The linkages of a hand exoskeleton are built from pairs of 2 mm plates. This part ties a pair together between its pivots.

- The plates' inner faces are 6 mm apart, set by shouldered pins.
- An M2 × 4 countersunk screw enters from each side through the plate.
- In one of its places it is also a stop. A link 7 mm wide and 5 mm thick swings between the plates about a pivot 17.5 mm away. The link must be free until its centreline is 20° from the line joining that pivot to this part, and must be stopped before 15°.
- A 30 N knock under the finger presses the link on it with 50 N.
- It moves with the finger at 4 Hz, so mass counts.
- The same part serves all three plate pairs of five linkages: 150 a year.

A round pillar needs no orientation and gives the link a smooth stop, so it is turned from 7075-T6 bar, 6 mm long.

The link touches when 17.5 × sin(angle) equals 3.5 mm plus the pillar's radius. A diameter of 3.5 mm gives 17.5°, in the middle of the allowed band.

It is tapped M2 right through. Each screw reaches 4 − 2 = 2 mm in, so the two never meet. The wall outside the thread is 0.75 mm. With 50 N in the middle of the 6 mm span, the bending stress is 50 × 6 / 4 / 3.76 = 20 MPa. One end has a 0.2 mm chamfer.

CAD program (CadQuery, mm):

```python
"""Spacer."""

import cadquery as cq

EDGE = 0.2
GAP = 6
SPACER_D = 3.5
M2 = 2

result = (
    cq.Workplane("XY")
    .circle(SPACER_D / 2)
    .extrude(GAP)
    .faces(">Z")
    .edges()
    .chamfer(EDGE)
    .faces(">Z")
    .workplane()
    .hole(M2)
)
```
